Two blades hang loose on a small propeller's hub. This piece closes the hub from above and keeps them on. Datum: the rotor's axis, z 0 at the top of the hub's middle post.
- Post: 3.6 mm across, with a cored pilot hole for one 1.4 x 4 mm screw, head 2.7 mm.
- Blade pins: 2.5 mm across, 7.2 mm to each side of the axis, ending at z 0.8.
- Blade roots: 2.9 mm radius round each pin, top face 0.1 mm below z 0 when they rest on the hub. They must swing freely.
- Each blade pulls outwards with about 10 N at 7,200 rpm and lifts with 0.22 N.
- It must stay balanced, and survive blades that strike furniture.
- We need 1.2 million a year, four per craft.

Blade strikes call for a tough material rather than a hard one, so this is nylon, moulded.

The plate is a slot-shaped bar, 6.2 mm wide and 1.5 mm thick, with round ends about the two pins. It rests on the middle post, and the blade roots keep their 0.1 mm of height below it. The pins enter 2.6 mm holes, so the plate also ties their free ends together. If it had to take a blade's whole 10 N, the section beside a hole is (6.2 - 2.6) × 1.5 = 5.4 mm², and the stress is about 2 MPa.

One screw in the middle is enough, because the two pins stop the plate from turning. Its head sits 0.6 mm deep, with 0.9 mm of nylon under it. Shallow pockets beside a centre rib save material. The shape is the same on both sides of the axis, which keeps it in balance.

CAD program (CadQuery, mm):

```python
"""Hub plate. Its underside, which rests on the post at the brief's z 0, lies at z 21 here."""

import cadquery as cq

CLEAR_D = 1.6
SINK_D = 3.0
PLATE_Z = 21
PLATE_TOP = 22.5
BAR_W = 6.2
PIN_R = 7.2
PIN_D = 2.5
PLATE_SINK = 0.6

plate = (
    cq.Workplane("XY", origin=(0, 0, PLATE_Z))
    .slot2D(2 * PIN_R + BAR_W, BAR_W)
    .extrude(PLATE_TOP - PLATE_Z)
    .faces(">Z")
    .edges()
    .fillet(0.4)
)

pockets = (
    cq.Sketch()
    .rect(2 * PIN_R, BAR_W - 2.2)
    .rect(2 * PIN_R, 1, mode="s")
    .push([(-PIN_R, 0), (0, 0), (PIN_R, 0)])
    .circle(2.2, mode="s")
    .reset()
)

plate = (
    plate.faces(">Z")
    .workplane(origin=(0, 0, PLATE_TOP))
    .placeSketch(pockets)
    .cutBlind(-PLATE_SINK)
    .pushPoints([(0, 0)])
    .cboreHole(CLEAR_D, SINK_D - 0.1, PLATE_SINK)
    .pushPoints([(-PIN_R, 0), (PIN_R, 0)])
    .hole(PIN_D + 0.1)
)

result = plate
```
